One shaft turns the blades of all three poles through 120° and insulates them from each other and from its earthed ends, in SF6 at 40.5 kV and 185 kV impulse. The drive gives 75 N m at most.

Datum is the middle pole, on the axis; the others are at ±350 mm. Two steel ends are keyed in, each a 32 mm hexagon, 32 mm long: a coupling from −556 mm inward, a journal from +504 mm inward. The bearings are about 1.1 m apart.

Each pole has two straight blades, 35 x 8 mm, passing through the axis. Their inner faces are 32 mm apart on the contacts and 29.6 mm when free. Pins with 21.6 mm sleeves join them 38 mm either side of the axis. The fixed contacts begin 73 mm from the axis.

An earth fault pushes one pole sideways with an estimated 1.4 kN. The tank offers 126 mm round seats at ±175 mm, for bought guide rings 120 x 125 x 5.6 mm. Yearly need: 600.

An insulating shaft with live blades through it points to epoxy, moulded by pressure gelation round the two steel ends.

The body is 52 mm in diameter. Unsupported, a fault at the middle pole would bend it by 1,400 × 1,100³ / (48 × 10,000 × 359,000) = 11 mm. Two wheels, 123 mm in diameter, therefore carry the guide rings in grooves, 0.5 mm clear of the tank's seats, and catch the shaft. The wheels' faces are 35 mm deep, and square to the axis they would drag in the mould. They therefore have a draft of 0.5° a side: the wheels are 12 mm thick at the rim, 12.6 mm at the foot.

At each pole it swells to a 72 mm hub, which leaves about 18 mm of resin either side of the blades at the axis. The slots are 12 mm wide for 8 mm blades, so each pair can shift and find its contacts. They widen outward by 0.25°, and the mould's halves core them from both sides. Resin that shrinks onto the cores can crack from sharp inner corners: all four have a 1 mm radius, which the blades clear, as their long edges are rounded by 3 mm or more. Flats 54 mm apart let the sleeves lie against the hub with 0.2 mm of play, so the pins need no holes in the resin.

End hubs of 68 mm put 16 mm of resin round the steel. Seventeen discs, 66 mm in diameter, lengthen the creepage along the shaft.

The model, in build123d:

```python
"""Main shaft."""

from functools import cache
from math import cos, dist, radians, sqrt, tan
from build123d import *

POLE_PITCH = 350
POLES = (-POLE_PITCH, 0, POLE_PITCH)
BETWEEN_POLES = (-POLE_PITCH / 2, POLE_PITCH / 2)
STEP = 60  # degrees from closed to open, and from open to earthed
INNER_ROOT = 3  # radius at the foot of the end hubs
CONTACT_T = 32
SHAFT_D, SHAFT_EDGE = 52, 2
SHAFT_FRONT_X, SHAFT_REAR_X = -556, 504
HUB_D, HUB_L, HUB_EDGE = 72, 88, 4
END_HUB_D, END_HUB_L = 68, 38  # round the anchors
HUB_FLATS = 54  # across the blades' path; the sleeves lie on them
SLOT_DRAFT, SLOT_PLAY = 0.25, 0.2  # degrees; across the blade
DISC_OFFSETS = (88, 106, 135)  # creepage ribs each side of a pole
DISC_D, DISC_T, DISC_EDGE = 66, 6, 2.5
GUIDE_RING = (120, 125, 5.6)  # ISO 10766, on a wheel between two poles: bore, outside, width
WHEEL_D, WHEEL_T, WHEEL_EDGE = 123, 12, 2
WHEEL_DRAFT = 0.5  # degrees a side; the wheels are thinnest at the rim
STEADY_D = GUIDE_RING[1] + 1  # the tank's round seats; they take the 1.4 kN with which an earth fault pushes a pole's blades aside
ANCHOR_HEX, ANCHOR_D, ANCHOR_L = 32, 36, 32  # cast-in ends of coupling and rear journal: 22 MPa on the resin at 75 N m
ANCHOR_EDGE, ANCHOR_GROOVE = 5, (30, 4)
COUPLING_HEX, COUPLING_LEAD_D = 19, 23
BLADE_W = 35
BLADE_T = 8
SLOT_W = 12  # lets each pair of blades find its contacts
SLOT_CORNER = 1  # radius; the resin could crack from a sharp corner as it shrinks onto the core
JOURNAL_D, RUN_PLAY = 20, 0.04  # running fit
REAR_FLOAT = 3  # the rear journal slides either way with heat and the castings' scatter
BUSH_FLANGE_T = 1.5
STOP_X = 514
STOP_D = 10
STOP_HUB_D = 28
BRIDGE_X = 530
BRIDGE_BORE_L = 18
JOURNAL_SPAN = [BRIDGE_X + x - REAR_FLOAT - SHAFT_REAR_X for x in (-BUSH_FLANGE_T, BRIDGE_BORE_L)]  # from the shaft's end
BALL_D, THRUST_POCKET_D = 10, 10.2  # a sprung ball in the journal's end pushes the shaft toward the drive, and earths the journal
THRUST_WIRE = 1.4
THRUST_L = 16
BALL_X = BRIDGE_X + BRIDGE_BORE_L - BALL_D / 2
THRUST_X = BALL_X - sqrt(THRUST_WIRE * (BALL_D - THRUST_WIRE)) - THRUST_L  # the ball sits in the spring's last coil
RELIEF_DEPTH, RELIEF_W, RELIEF_R = 0.3, 2.5, 0.6  # DIN 509 E, at a ground shoulder
DOWEL_PRESS = 0.02  # a dowel reamer's undersize


def outline(points, plane=Plane.XY):
    """A closed sketch through (u, v) or (u, v, corner radius)."""
    with BuildSketch(plane) as sketch:
        with BuildLine():
            Polyline(*[p[:2] for p in points], close=True)
        make_face()
        for radius in sorted({p[2] for p in points if len(p) == 3}):
            corners = [p[:2] for p in points if p[2:] == (radius,)]
            fillet([v for v in sketch.vertices() if any(dist((v.X, v.Y), p) < 0.01 for p in corners)], radius)
    return sketch.sketch


def half_section(*points):
    """The section of a round piece, as (radius, z), to revolve about Z."""
    return outline(points, Plane.XZ)


def grinding_relief(radius, shoulder, way):
    """The points of a half section from a shoulder into its journal, which runs along z in that way."""
    ramp = RELIEF_DEPTH / tan(radians(15))
    return [(radius - RELIEF_DEPTH, shoulder, RELIEF_R), (radius - RELIEF_DEPTH, shoulder + way * (RELIEF_W - ramp)), (radius, shoulder + way * RELIEF_W)]


def both(places):
    return [side * place for place in places for side in (-1, 1)]


@cache
def hexagon(flats, length, bevel=(True, True)):
    """A hexagon on z = 0, flats toward y, its corners turned off at either end."""
    corner = flats / 2 / cos(radians(30)) + 0.1
    low, high = ((corner - flats / 2) * tan(radians(35)) * end for end in bevel)
    with BuildPart() as part:
        with BuildSketch():
            RegularPolygon(flats / 2, 6, major_radius=False)
        extrude(amount=length)
        if any(bevel):
            revolve(half_section((0, 0), (flats / 2 - 0.1, 0), (corner, low), (corner, length - high), (flats / 2 - 0.1, length), (0, length)), Axis.Z, mode=Mode.INTERSECT)
    return part.part


def keyed_hexagon(flats):
    """A hexagon with one corner cut off, so that it mates one way only."""
    with BuildSketch() as sketch:
        RegularPolygon(flats / 2, 6, major_radius=False)
        split(bisect_by=Plane.YZ.offset(-flats / 2))
    return sketch.sketch


def ring(bore, outside, length):
    with BuildPart() as part:
        Cylinder(outside / 2, length, align=ON_BASE)
        Hole(bore / 2)
    return part.part


ON_BASE = (Align.CENTER, Align.CENTER, Align.MIN)
PLAIN = (False, False)


def up(x, y, h, turn=0):
    return Location((x, y, h), (0, 0, turn))


def down(x, y, h):
    return Location((x, y, h), (180, 0, 0))


def rearward(x, y=0, h=0):
    """The piece's z points to +x, its y up."""
    return Plane((x, y, h), x_dir=(0, 1, 0), z_dir=(1, 0, 0)).location


COUPLING_AT, REAR_JOURNAL_AT = rearward(SHAFT_FRONT_X), rearward(SHAFT_REAR_X)
STOP_PIN_AT = Location((STOP_X, 0, 0), (-STEP, 0, 0))


@cache
def anchor():
    """A hexagon on z = 0 that keys steel in the shaft's resin: its corners turned off, its inner end rounded, a groove round its middle."""
    r, root, near, far = ANCHOR_D / 2, ANCHOR_GROOVE[0] / 2, (ANCHOR_L - ANCHOR_GROOVE[1]) / 2, (ANCHOR_L + ANCHOR_GROOVE[1]) / 2
    with BuildPart() as part:
        add(hexagon(ANCHOR_HEX, ANCHOR_L, PLAIN))
        revolve(half_section((0, 0), (r, 0), (r, near), (root, near), (root, far), (r, far), (r, ANCHOR_L, ANCHOR_EDGE), (0, ANCHOR_L)), Axis.Z, mode=Mode.INTERSECT)
    return part.part


@cache
def make_coupling(solid=False):
    with BuildPart() as part:
        add(anchor())
        if not solid:
            extrude(keyed_hexagon(COUPLING_HEX), amount=ANCHOR_L, mode=Mode.SUBTRACT)
            Cone(COUPLING_LEAD_D / 2, 0, COUPLING_LEAD_D / 2, align=ON_BASE, mode=Mode.SUBTRACT)  # lead-in for the drive's hexagon
    return part.part


@cache
def make_rear_journal(solid=False):
    shoulder, end = JOURNAL_SPAN
    r, journal = STOP_HUB_D / 2, (JOURNAL_D - RUN_PLAY) / 2
    with BuildPart() as part:
        add(down(0, 0, 0) * anchor())
        revolve(half_section((0, 0), (r, 0), (r, shoulder), *grinding_relief(journal, shoulder, 1), (journal, end - 1), (journal - 1, end), (0, end)), Axis.Z)
        if not solid:
            with Locations((0, 0, end)):  # for the thrust spring and its ball
                Hole(THRUST_POCKET_D / 2, SHAFT_REAR_X + end - THRUST_X)
            with Locations(REAR_JOURNAL_AT.inverse() * STOP_PIN_AT):
                Cylinder((STOP_D - DOWEL_PRESS) / 2, 2 * STOP_HUB_D, mode=Mode.SUBTRACT)
    return part.part


@cache
def make_main_shaft():
    r, end, front, rear = SHAFT_D / 2, END_HUB_D / 2, SHAFT_FRONT_X + END_HUB_L, SHAFT_REAR_X - END_HUB_L
    wheel_foot = WHEEL_T + (WHEEL_D - SHAFT_D) * tan(radians(WHEEL_DRAFT))
    hubs = [(x, HUB_L, HUB_L, HUB_D, HUB_EDGE) for x in POLES]
    wheels = [(x, wheel_foot, WHEEL_T, WHEEL_D, WHEEL_EDGE) for x in BETWEEN_POLES]
    discs = [(x + d, DISC_T, DISC_T, DISC_D, DISC_EDGE) for x in POLES for d in both(DISC_OFFSETS) if x + d < rear]
    points = [(SHAFT_FRONT_X, 0), (SHAFT_FRONT_X, end, SHAFT_EDGE), (front, end, HUB_EDGE), (front, r, INNER_ROOT)]
    for x, foot, rim, d, edge in sorted(hubs + wheels + discs):
        points += [(x - foot / 2, r, edge), (x - rim / 2, d / 2, edge), (x + rim / 2, d / 2, edge), (x + foot / 2, r, edge)]
    points += [(rear, r, INNER_ROOT), (rear, end, HUB_EDGE), (SHAFT_REAR_X, end, SHAFT_EDGE), (SHAFT_REAR_X, 0)]
    with BuildPart() as part:
        revolve(outline(points), Axis.X)
        with Locations(*[way(x, 0, h) for x in POLES for way, h in ((up, HUB_FLATS / 2), (down, -HUB_FLATS / 2))]):  # the blades' sleeves lie on these flats
            Box(HUB_L + 4 * HUB_EDGE, HUB_D, HUB_D, align=ON_BASE, mode=Mode.SUBTRACT)
        with Locations(*[rearward(x - (GUIDE_RING[2] + SLOT_PLAY) / 2) for x in BETWEEN_POLES]):
            add(ring(GUIDE_RING[0], STEADY_D, GUIDE_RING[2] + SLOT_PLAY), mode=Mode.SUBTRACT)
        with BuildSketch(), Locations(*[(x + d, 0) for x in POLES for d in both([(CONTACT_T + BLADE_T) / 2])]):  # cored slots
            RectangleRounded(SLOT_W, BLADE_W + SLOT_PLAY, SLOT_CORNER)
        extrude(amount=HUB_D / 2, both=True, taper=-SLOT_DRAFT, mode=Mode.SUBTRACT)
        with Locations(COUPLING_AT):
            add(make_coupling(solid=True), mode=Mode.SUBTRACT)
        with Locations(REAR_JOURNAL_AT):
            add(make_rear_journal(solid=True), mode=Mode.SUBTRACT)
    return part.part


result = make_main_shaft()
```
